- Closes the top of a robot's hull and carries a removable lid with a 2 kg payload.
- Datum: centre line (x), the robot's left positive; y = 0 lies 184 mm ahead of the tail, rearward positive.
- Side plates: inner faces at x = ±137.
- M3 threads below: rails at x = ±132, y = -153, -105, 10, 125; nose at (±22.5, -171), (±44, -195), (±90, -195), (±132, -191); tail flange at y = 174.5, x = -131, -117.5, -66.5, -30, 30, 88, 120, 131.
- Above: the lid needs M3 threads at (±90.5, -88.5 and 102), its payload frame M4 at (±108.5, same y). A cover needs M3 at (-117.5 and -66.5, 157).
- A 110 x 90 mm board centred at y = 40 must come out upward.
- The battery's top, at y = 110 to 156, lies 4.8 mm below and must be held down.
- The nose below ends at y = -209, and at -202 beyond x = ±58. A camera bay in it, 56 mm wide, reaches back to y = -176.5.
- A switch's nut, 10 mm across flats and 11.5 mm over its corners, stands at (104.5, 173); 8 mm cable grommets sit at (-92 and -45, 159.5).
- Rain. 100 a year.

This is a flat closing panel with many holes, so it is laser-cut from 1.9 mm 5052 sheet and needs no bend. It is 273.6 mm wide, which leaves 0.2 mm to each side plate. The front edge follows the nose and the camera bay.

The hatch is 160 x 206 mm with 10 mm corners. The board passes it with room for a hand, and a border of 57 mm remains on each side. The lid's screws sit 10.5 mm outside the hatch, so a seal can run on unbroken sheet between the two.

Sheet of 1.9 mm holds fewer than four M3 threads. The lid and cover therefore screw into clinched nuts, in 4.2 mm holes. The payload's M4 nuts sit in 5.4 mm holes 23.5 mm from the rails' screw line, so the load passes to the rails over a short stretch of sheet.

Over the battery the deck stays whole and presses on foam pads. Further holes pass the switch's nut and two cables.

The part in CadQuery (millimetres):

```python
"""Deck."""

import cadquery as cq

THIN = 1.9
M3_CLEAR = 3.4
CLINCH_D = 4.2
HULL_X = 137  # inner face of a side plate
BELLY_Z = 80
DECK_Z, TAIL_Y, HULL_PLAY = 135, 184, 0.2
ROOF_Z = DECK_Z - THIN
RAIL = 10
RAIL_X = HULL_X - RAIL / 2
RAIL_UPRIGHT_HOLES = (-153, -105, 10, 125)
TAIL_SCREWS = [(x, 174.5) for x in (-131, -30, 30, 88, 120, 131)]
HATCH, HATCH_Y, HATCH_R = (160, 206), -6, 10
NOSE_FRONT = -220
NOSE_STEP = (42, 58)
NOSE_MIDDLE = [(-209, ROOF_Z), (NOSE_FRONT, 121.5), (NOSE_FRONT, 93.5), (-206, BELLY_Z)]
NOSE_SIDE = [(-202, ROOF_Z), (NOSE_FRONT, 115.5), (NOSE_FRONT, 99), (-201, BELLY_Z)]
NOTCH = [(28, -225), (28, -186.5), (17.5, -176.5)]
NOSE_TOP_SCREWS = [(s * x, y) for s in (-1, 1) for x, y in ((22.5, -171), (44, -195), (90, -195), (RAIL_X, -191))]
LID_ROWS = (-88.5, 102)
LID_SCREWS = [(x, y) for x in (-90.5, 90.5) for y in LID_ROWS]
LID_MOUNTS = [(x, y) for x in (-108.5, 108.5) for y in LID_ROWS]
MOUNT_NUT_D = 5.4
BOX = (-92, 168)
BOX_SCREWS = [(BOX[0] + x, y) for x in (-25.5, 25.5) for y in (157, TAIL_SCREWS[0][1])]
BOX_FEED, AERIAL_FEED, GROMMET_D = (-92, 159.5), (-45, 159.5), 8  # cable ways through the deck, which pass the plugs
KNOB, KNOB_HOLES = (104.5, 173), (6.2, 12.5)  # in the flange, which carries the switch, and in the deck


def both_sides(half):
    """An outline's right half, completed by its mirror image."""
    return half + [(-x, y) for x, y in reversed(half) if x]


def rail_screws():
    return [(side * RAIL_X, y) for side in (-1, 1) for y in RAIL_UPRIGHT_HOLES]


half = HULL_X - HULL_PLAY
edge = NOTCH[:0:-1] + [
    (NOTCH[0][0], NOSE_MIDDLE[0][0]),
    (NOSE_STEP[0], NOSE_MIDDLE[0][0]),
    (NOSE_STEP[1], NOSE_SIDE[0][0]),
    (half, NOSE_SIDE[0][0]),
    (half, TAIL_Y),
]
deck = cq.Workplane("XY").polyline(both_sides(edge)).close().extrude(THIN)
hatch = cq.Workplane("XY").center(0, HATCH_Y).rect(*HATCH).extrude(THIN).edges("|Z").fillet(HATCH_R)
deck = deck.cut(hatch)
for places, d in (
    (rail_screws() + NOSE_TOP_SCREWS + TAIL_SCREWS + BOX_SCREWS[1::2], M3_CLEAR),
    (LID_SCREWS + BOX_SCREWS[::2], CLINCH_D),
    (LID_MOUNTS, MOUNT_NUT_D),
    ([KNOB], KNOB_HOLES[1]),
    ([BOX_FEED, AERIAL_FEED], GROMMET_D),
):
    deck = deck.cut(cq.Workplane("XY").pushPoints(places).circle(d / 2).extrude(THIN))

result = deck
```
